A drone stands on two bent bows of flat bar, 18 mm wide and 8 mm thick. Each is held under the belly at two places, and the bar must stay without holes. The datum is the seat above the bar at one such place. A rubber pad, 10 mm long and 2.5 mm thick when squeezed, lies between seat and bar. Two M4 screws go up into the seat, 18 mm either side of the bar's middle. The belly's window leaves 14 mm along the bar and 49 mm across it. If one foot lands first, the bar pulls down on the far holder with 950 N. The holder must also keep the bar from turning, and stay within 20 mm below the seat, among stubble and wet grass. With four on each aircraft, 400 are needed a year.

The bar has to be gripped without being drilled, so the part is a stirrup that hangs from two ears. I cut its profile by laser from 10 mm plate of 6061-T6 and then drill the two 4.5 mm screw holes across it. The plate's thickness becomes the clamp's length along the bar, the same as the pad's, with 2 mm free at each end of the window.

The slot is 18.2 mm wide, so its sides keep the bar from turning. It is 10.5 mm deep, the sum of the bar and the squeezed pad. The ears therefore meet the seat just as the pad reaches its set squeeze, and overtightening cannot crush it.

The floor is 5 mm thick. As a beam across the slot it sees 950 × 18.2/8 = 2,160 N mm, or 52 MPa, well below the alloy's yield near 275. The ears are 6 mm thick, and the whole reaches 15.5 mm below the seat. Paint keeps off the wet.

CAD program (build123d, mm):

```python
"""Leg clamp. It hangs from its two ears; the sides of its slot keep the bow from turning."""

from build123d import *

ADD = Mode.ADD
CUT = Mode.SUBTRACT
SIDES = (1, -1)  # the two sides of the bow, along Y
BOW_TOP = 177
BOW_W, BOW_T = 18, 8
CLAMP_W = 10
CLAMP_HALF = 22.5
CLAMP_T = 5
CLAMP_EAR = 6
CLAMP_SCREW_Y, CLAMP_HOLE = 18, 4.5
LEG_PAD, LEG_PAD_SQUEEZE = 3, 0.5  # rubber, stuck to bow and seat and squeezed by the clamp
LEG_SEAT = BOW_TOP + LEG_PAD - LEG_PAD_SQUEEZE


def peg(start, end, d):
    run = Vector(end) - Vector(start)
    return Solid.make_cylinder(d / 2, run.length, Plane(start, z_dir=run))


def posts(places, z0, z1, d, mode=ADD, at=Location()):
    add([peg((x, y, z0), (x, y, z1), d).moved(at) for x, y in places], mode=mode)


slot, depth = BOW_W + 0.2, LEG_SEAT - BOW_TOP + BOW_T
with BuildPart() as part:
    with BuildSketch(Plane.YZ) as outline:
        Rectangle(2 * CLAMP_HALF, CLAMP_EAR, align=(Align.CENTER, Align.MAX))
        Rectangle(slot + 2 * CLAMP_T - 1, depth + CLAMP_T, align=(Align.CENTER, Align.MAX))
        fillet(outline.vertices().group_by(Axis.Y)[0], CLAMP_T)
        Rectangle(slot, depth, align=(Align.CENTER, Align.MAX), mode=CUT)
    extrude(amount=CLAMP_W / 2, both=True)
    posts([(0, e * CLAMP_SCREW_Y) for e in SIDES], -CLAMP_EAR, 0, CLAMP_HOLE, CUT)

result = part.part
```
